A plastic nose dome must come off a towed body for service and go back on without its screws ever squeezing the plastic. Design the piece that sits inside the dome's rear edge and takes the screws; four of them share the circle.

Datum: the dome's rear edge, on the hull's axis. The dome's bore there has a radius of 182.5, and narrows evenly to 182.14 at 16 mm ahead. Inside it lies a steel frame band of radius 178.8, which ends 16 mm ahead of the datum. It has eight M5 threads, 45° apart, 9 mm ahead of the datum. The screw heads, 8.5 mm across, come in through clear holes in the dome. Dome and frame band both stray a little from round, and that must be taken up. The dome has to slide on freely before the screws are tightened. It works in seawater at 15 knots. We need 24 a year.

Between frame and dome there are 3.7 mm at the rear edge, and 3.34 at the strip's front edge. I give 2.5 to the steel. The strips are bonded over 0.4 of tape on the frame band, so 0.8 is left for adhesive at the rear and 0.44 at the front. The dome's stray inward and the frame band's stray outward may together reach that 0.44 before the strip touches the plastic. The piece is a strip of 316, laser-cut, rolled to an inside radius of 178.8 and then drilled, so it lies on the frame band over its whole face.

Each strip covers 88°, which leaves a gap of about 6 mm to the next. A closed ring would have to slide on at its final size. Open quarters can be bonded with a little play over the frame and are then drawn in by the screws, steel on steel.

The width is 16 mm, up to the frame band's front edge. Two 5.5 mm holes, 45° apart, sit evenly in the arc and leave at least 4 mm of metal to the edge.

The model, in CadQuery:

```python
"""Dome band. One of four open quarters, bonded into the dome; the screws clamp them to the nose band, steel on steel.
They are bedded on that very band over 0.4 of tape, so the dome slides on with that much room until the screws draw it in."""

import cadquery as cq

SEAM_X = 1821
DOME_SCREW_X = 1830
BAND_X = 1800
BAND_W = 37
BAND_R = 178.8
DOME_BAND_T, DOME_BAND_W, DOME_BAND_ANGLE = 2.5, BAND_X + BAND_W - SEAM_X, 88

DOME_BAND_HOLES = [(DOME_BAND_ANGLE - 45) / 2 + 45 * k for k in range(2)]


def curled(outer, thickness, width, angle):
    """A strip rolled about Z, from +X through the angle."""
    return (
        cq.Workplane("XZ")
        .moveTo(outer - thickness / 2, width / 2)
        .rect(thickness, width)
        .revolve(angle, (0, 0, 0), (0, 1, 0))
    )


band = curled(BAND_R + DOME_BAND_T, DOME_BAND_T, DOME_BAND_W, DOME_BAND_ANGLE)

drill = (
    cq.Workplane("YZ", origin=(BAND_R + DOME_BAND_T, 0, DOME_SCREW_X - SEAM_X))
    .circle(5.5 / 2)
    .extrude(-2 * DOME_BAND_T)
)
for angle in DOME_BAND_HOLES:
    band = band.cut(drill.rotate((0, 0, 0), (0, 0, 1), angle))

result = band
```
